Short right-angled link at the end of a display arm, between the wrist joint and the plate that carries a torch. The part is one of two inner side plates, 22 mm from the middle plane. Datum: the wrist axis on the joint's mating face, z into the link, x toward the torch.

- Joint disc: 160 mm across, 7.94 mm thick.
- Tool plate: 86 mm high along z, 7.94 mm thick, with its outer face at x = 140 and its centre at z = 60.
- Both have a slot 40.5 x 5.6 mm for this plate, centred.
- Two ribs, 46 x 4.76 mm, pass through it: one standing along z at x = 98, z = 60, and one in the bend at x = 8, z = 52, sloping down toward the torch at 45 degrees.
- Weld room at both ends: 5 mm.
- Load: 15 N m, in the plate's plane.
- 120 a year.

With 15 N m to carry, the neighbours set this plate's size and strength does not. It is 4.76 mm S355, which fits the 5.6 mm slots, laser cut in one outline.

Toward the torch it is 74 mm high, which leaves 6 mm above and below on the 86 mm tool plate for the weld. The foot is 132 mm wide on a disc that measures 154 mm there, so 11 mm stays free on each side. The outer corner has a 62 mm radius, the inner one 5 mm.

The ribs pass through slots of 46.5 x 5.26 mm. The upright slot leaves nearly 14 mm above and below, and the stress there is about 5 MPa. Tabs 40 mm wide place the plate in both neighbours.

The part in build123d (millimetres):

```python
"""Wrist inner plate, drawn flat: the link's z is its y, and z = 0 is the middle of its thickness."""

from dataclasses import dataclass
from build123d import *

T5 = 4.76
T8 = 7.94
PLAY = 0.5  # of a tab or rib in its slot; a rib is clamped to one side of it for welding
INNER_TAB = 40
OUTER_TAB = 24
TAB_H = 4
NARROW_RIB_W = 46
NECK_Z = 42


@dataclass(frozen=True)
class Plate:
    foot: float  # half of its width on the first disc
    half: float  # half of its width further on
    outside: float  # radius outside a bend
    inside: float  # radius inside a bend


@dataclass(frozen=True)
class Link:
    """Rises along z from its first disc, runs along x, and ends straight on (L), turned back (C) or turned onward (S)."""

    form: str
    rise: float
    run: float
    discs: tuple  # thickness of the first and the last
    inner: Plate
    outer: Plate
    ribs: tuple  # (x, z, angle, width) of each

    @property
    def end(self):
        """The mating face of the last disc."""
        return {"L": Location((self.run, 0, self.rise), (0, 90, 0)), "C": Location((self.run, 0, 0), (0, 180, 0)), "S": Location((self.run, 0, 2 * self.rise))}[self.form]


WRIST_RISE, WRIST_RUN = 60, 140
CORNER_IN = 4
WRIST = Link("L", WRIST_RISE, WRIST_RUN, (T8, T8), Plate(66, 37, 62, 5), Plate(39, 25, 58, 15),
             ((2 * CORNER_IN, WRIST_RISE - 2 * CORNER_IN, -45, NARROW_RIB_W), (WRIST_RUN - NECK_Z, WRIST_RISE, 90, NARROW_RIB_W)))
link = WRIST
inner = True

plate, (first, last) = link.inner if inner else link.outer, link.discs
f, h, rise, run = plate.foot, plate.half, link.rise, link.run
out, bend = plate.outside, plate.inside
if link.form == "L":
    corners = [(-f, first, 0), (-f, rise + h, out), (run - last, rise + h, 0), (run - last, rise - h, 0), (f, rise - h, bend), (f, first, 0)]
    last_tab = Location((run - last, rise), 90)
elif link.form == "C":
    corners = [(-f, first, 0), (-f, rise + h, out), (run + h, rise + h, out), (run + h, last, 0), (run - h, last, 0), (run - h, rise - h, bend), (f, rise - h, bend), (f, first, 0)]
    last_tab = Location((run, last))
else:
    top = 2 * rise - last
    corners = [(-f, first, 0), (-f, rise + h, out), (run - h, rise + h, bend), (run - h, top, 0), (run + h, top, 0), (run + h, rise - h, out), (f, rise - h, bend), (f, first, 0)]
    last_tab = Location((run, top))
with BuildPart() as part:
    with BuildSketch() as outline:
        Polygon(*[(x, y) for x, y, _ in reversed(corners)], align=None)
        for x, y, radius in corners:
            if radius:
                fillet(outline.vertices().sort_by_distance((x, y, 0))[0], radius)
        with Locations(Location((0, first)), last_tab):
            Rectangle(INNER_TAB if inner else OUTER_TAB, 2 * TAB_H)
        if inner:
            for x, y, angle, width in link.ribs:
                with Locations(Location((x, y), angle) * Pos(0, PLAY / 2)):
                    Rectangle(width + PLAY, T5 + PLAY, mode=Mode.SUBTRACT)
    extrude(amount=T5 / 2, both=True)

result = part.part
```
